A toy quadcopter is dressed as a jet ski, and this part is what its rider sits over: dashboard, tank, seat and the engine covers at the sides. With y measured aft from the rotors' centre and z up from the floor, it sits on a canopy whose deck is at z 38.5 from y -8.6 to 12. The canopy steps up to z 52 ahead of y -13.2 and climbs to z 57.6 at y 25 behind. Two 1.4 mm screws come up through the deck at x ±3.4, y -3.5, inside raised collars that fit a 3.1 mm post. The rider's wrists are glued to the dashboard at y -16.8, z 58.4; his underside is at z 54.6 or higher, and his boots stand at x ±16 from y 6.3 aft. It has to look glossy and stay light, since it flies. We need 100,000 a year.

ABS comes out of a polished mould with a gloss and takes glue well, which the rider's wrists need. The part is one injection-moulded shell with walls of about 1 mm, open underneath to save weight.

Dash, tank and seat form one flowing spine, about 49 mm long. It is highest at the dash, z 58.3, where the wrists land, and dips to z 50 under the rider, so he clears it by more than 4 mm. The engine covers spread to about 16 mm on each side and end at y 5.6, just ahead of the boots. Each has a recess in its side from y -4 to 2.4. If it ran on to y 3.4, the hollow behind it would be a slot 0.4 mm wide at z 44, closing to 0.1 mm at z 48, and steel that thin won't last in the mould's core; ending at y 2.4 gives the steel at least 1 mm.

The lower rim follows the canopy's steps exactly, and the mould parts along it, so the joint line falls where the two parts meet. Two posts inside take the screws from below; no screw shows, and the collars centre the posts. The posts are 3.4 mm thick where they meet the 1 mm top, and if they were solid above the screws they would leave sink marks in the tank's gloss. So their 1.1 mm holes run on up to z 52.5, which leaves 1 mm over them and makes the posts tubes with walls of 1 to 1.2 mm; the core pins are then slender, 14 mm long, and should be exchangeable. Tube walls over about 0.6 mm can still draw a faint ring in a glossy 1 mm top, so the top is also thinned from inside to 0.7 mm in a ring 0.6 mm wide round each post, and the gloss there must be checked on the first mouldings. A groove 0.6 mm wide and 0.25 mm deep across the dash suggests a separate panel without a second part.

CAD program (build123d, mm):

```python
"""Saddle."""

import math
from functools import cache
from build123d import *

WALL = 0.95
DRAFT = 1
BODY_TOP = 62
FOOTBOARD = 38.5
COWL = 52
CANOPY_SIDE = [(-45.2, 32.5), (-29.4, COWL, 2), (-13.2, COWL), (-8.6, FOOTBOARD), (12, FOOTBOARD), (16, 46), (22.5, 50), (25, 57.6, 1.2), (29.5, 57.4, 2.5), (39, 43.2, 4), (53, 39, 2), (55.4, 32.5)]
SADDLE = [(-25.4, 57, 4.1, 3.2, 0), (-21.8, 57.8, 7.8, 6.4, 0.7), (-17, 58.3, 8.2, 6.9, 0.8), (-13.5, 55.4, 8.4, 7.2, 1.2), (-4, 53.8, 8.6, 7, 3), (7, 50, 8.8, 7.2, 4), (15.7, 50.1, 7.5, 6.3, 1.2), (19, 51.2, 4.9, 4.3, 1.2), (25.4, 55, 4.4, 4, 0)]  # y, top, half widths at foot and top, blend
SADDLE_EDGE, DASH_SEAM, SEAM_W, SEAM_DEPTH = 1.7, -15.5, 0.6, 0.25
ENGINE_ARCH = [(16.5, FOOTBOARD - 2), (15.7, 43, 8), (9.3, 51, 3), (5.5, 51.2), (3, 47)]
ENGINE_Y, BARREL_Y = (-18, 5.6), (-4, 2.4)  # leaves the mould's core 1 mm of steel behind the recess
BARREL = [(15, FOOTBOARD - 3), (14.5, 45, 3), (10.4, 45.2), (9.2, 56)]
SCREW_D = 1.4
PILOT = 1.1
BOSS = 3.1
SADDLE_SCREWS = [(3.4, -3.5), (-3.4, -3.5)]
RELIEF_D, RELIEF_TOP = BOSS + 1.5, 0.7  # round each post the top is thinned to this, against sink marks


def outline(corners, plane=Plane.XY):
    """A face on the plane through corners (u, v) or (u, v, radius)."""
    points, runs = [Vector(*c[:2]) for c in corners], []
    for k, (corner, p) in enumerate(zip(corners, points)):
        back, ahead = (points[k - 1] - p).normalized(), (points[(k + 1) % len(points)] - p).normalized()
        radius, half = sum(corner[2:]), math.radians(back.get_angle(ahead)) / 2
        leg, rise = radius / math.tan(half), radius / math.sin(half) - radius
        runs.append([p + back * leg, p + (back + ahead).normalized() * rise, p + ahead * leg] if radius else [p])
    edges = []
    for run, following in zip(runs, runs[1:] + runs[:1]):
        edges += [Edge.make_three_point_arc(*run)] if len(run) == 3 else []
        edges.append(Edge.make_line(run[-1], following[0]))
    return plane * Face(Wire(edges))


def both_sides(half):
    """The corners of a symmetric outline, from those of its port half."""
    return [*half, *[(-c[0], *c[1:]) for c in reversed(half) if c[0]]]


def inset(corners, by):
    """The same corners with every side moved to its left: inward, if they run anticlockwise."""
    points, moved = [Vector(*c[:2]) for c in corners], []
    for k, (corner, p) in enumerate(zip(corners, points)):
        a, b = (p - points[k - 1]).normalized(), (points[(k + 1) % len(points)] - p).normalized()
        q = p + Vector(-a.Y - b.Y, a.X + b.X) * (by / (1 + a.dot(b)))
        moved.append((q.X, q.Y, *[max(r - math.copysign(1, a.cross(b).Z) * by, 0.2) for r in corner[2:]]))
    return moved


def level(z):
    return Plane.XY.offset(z)


def lean(height, degrees=DRAFT):
    """How far a drafted face leans over that height."""
    return abs(height) * math.tan(math.radians(degrees))


def stacked(*layers):
    """A solid through plan outlines, each (z, corners)."""
    return Solid.make_loft([outline(corners, level(z)).outer_wire() for z, corners in layers], ruled=True)


def drafted(corners, z0, z1, degrees=DRAFT):
    """A plan outline at z0, carried up or down to z1 and narrowing by its draft; a negative draft widens it."""
    return stacked((z0, corners), (z1, inset(corners, lean(z1 - z0, degrees))))


def box(x0, x1, y0, y1):
    return [(x0, y0), (x1, y0), (x1, y1), (x0, y1)]


def pilot_hole(x, y, mouth, end):
    """A screw's pilot hole with its lead-in."""
    return turned([(0, mouth), (SCREW_D / 2 + 0.05, mouth), (PILOT / 2 + 0.03, mouth + math.copysign(0.3, end - mouth)), (PILOT / 2 - 0.03, end), (0, end)], x, y)


def along_x(corners, x0, x1):
    """A side outline (y, z), drawn out from x0 to x1."""
    return Solid.extrude(outline(corners, Plane.YZ.offset(x0)), (x1 - x0, 0, 0))


def along_y(corners, y0, y1):
    """A front outline (x, z), drawn out from y0 to y1."""
    return Solid.extrude(outline(corners, Plane.XZ.offset(-y0)), (0, y1 - y0, 0))


def under(ridge, wall=0, foot=20):
    """All that lies under a ridge line (y, z), less a wall."""
    return along_x(inset([(ridge[0][0], foot), (ridge[-1][0], foot), *reversed(ridge)], wall), -50, 50)


def turned(corners, x=0, y=0, start=0, angle=360):
    """An outline (r, z), revolved about the upright through x, y."""
    return Solid.revolve(outline(corners, Plane.XZ), angle, Axis.Z).moved(Location((x, y, 0), start))


def post(x, y, d, z0, z1, degrees=DRAFT):
    """A round boss or core pin, d across at z0 and narrowing toward z1."""
    return turned([(0, z0), (d / 2, z0), (d / 2 - lean(z1 - z0, degrees), z1), (0, z1)], x, y)


def pair(shape):
    """A port feature and its starboard twin."""
    return [shape, shape.mirror(Plane.YZ)]


def sculpted(sections, blends):
    """A loft with all its edges rounded. A section is a ring of corners (x, y, z, blend); the first and last are flat, and
    blends has the length over which the surface turns at each of the others."""
    rings = []
    for section in sections:
        points = [Vector(*c[:3]) for c in section]
        rings.append([q for k, p in enumerate(points) for q in (p + (points[k - 1] - p).normalized() * section[k][3], p, p + (points[(k + 1) % len(points)] - p).normalized() * section[k][3])])

    def toward(a, b, length):
        share = length * len(a) / sum((q - p).length for p, q in zip(a, b))
        return [p + (q - p) * share for p, q in zip(a, b)]

    bands, last = [], rings[0]
    for before, ring, after, blend in zip(rings, rings[1:], rings[2:], blends):
        bands += [[last, start := toward(ring, before, blend)], [start, ring, last := toward(ring, after, blend)]]
    bands.append([last, rings[-1]])
    spans = [span for k in range(0, len(last), 3) for span in ((k, k + 1, k + 2), (k + 2, (k + 3) % len(last)))]
    skin = [Face.make_bezier_surface([[ring[k] for k in span] for ring in band]) for band in bands for span in spans]
    ends = [Face(Wire([Edge.make_bezier(*[ring[k] for k in span]) for span in spans])) for ring in (rings[0], rings[-1])]
    return Solid(Shell(skin + ends)).fix()


def saddle_spine(wall=0):
    """Dash, tank and seat."""
    sections, edge = [], SADDLE_EDGE - 0.7 * wall
    for k, (y, top, foot, crown, _) in enumerate(SADDLE):
        y, thick = y + 1.05 * wall * (k == 0), wall * (1.45 if k == 1 else 1.3 if top < 51.5 or 55 < top else 1.1)
        foot, crown = (w - (0.45 * wall if k == 0 else thick) for w in (foot, crown))
        sections.append(both_sides([(foot, y - lean(top - FOOTBOARD, 2) * (k == 0), FOOTBOARD - 2 - wall, 0.5), (crown, y, top - thick, edge)]))
    return sculpted(sections, [row[-1] for row in SADDLE[1:-1]])


@cache
def saddle_form(wall=0):
    with BuildPart() as recess:
        add(along_y(inset([(25, BARREL[0][1]), (25, BARREL[-1][1]), *reversed(BARREL)], -wall), -30, 30))
        add(drafted(inset(box(0, 30, *BARREL_Y), -wall), COWL + 2, FOOTBOARD - 3, 2), mode=Mode.INTERSECT)
    with BuildPart() as form:
        add(along_y(inset(both_sides([(ENGINE_ARCH[0][0], 30), *ENGINE_ARCH]), wall), -30, 30))
        add(drafted(inset(box(-20, 20, *ENGINE_Y), wall), FOOTBOARD - 2, COWL + 2, 2), mode=Mode.INTERSECT)
        add(pair(recess.part), mode=Mode.SUBTRACT)
        add(saddle_spine(wall))
    return form.part


with BuildPart() as posts:
    add([post(x, y, BOSS, FOOTBOARD - 1, BODY_TOP, -0.6) for x, y in SADDLE_SCREWS])
    add(saddle_spine(WALL / 2), mode=Mode.INTERSECT)
with BuildPart() as reliefs:
    add([post(x, y, RELIEF_D, COWL - 1, BODY_TOP) for x, y in SADDLE_SCREWS])
    add(saddle_spine().moved(Pos(0, 0, -RELIEF_TOP)), mode=Mode.INTERSECT)
with BuildPart() as saddle:
    add(saddle_form())
    add(saddle_form(WALL), mode=Mode.SUBTRACT)
    add(reliefs.part, mode=Mode.SUBTRACT)
    add(posts.part)
    add(along_x(box(DASH_SEAM - SEAM_W / 2, DASH_SEAM + SEAM_W / 2, COWL + 2, BODY_TOP), -12, 12) - saddle_spine().moved(Pos(0, 0, -SEAM_DEPTH)), mode=Mode.SUBTRACT)
    add(under(CANOPY_SIDE), mode=Mode.SUBTRACT)
    add([pilot_hole(x, y, FOOTBOARD, FOOTBOARD + 14) for x, y in SADDLE_SCREWS], mode=Mode.SUBTRACT)  # up to 1 under the top, so that the posts are tubes

result = saddle.part
```
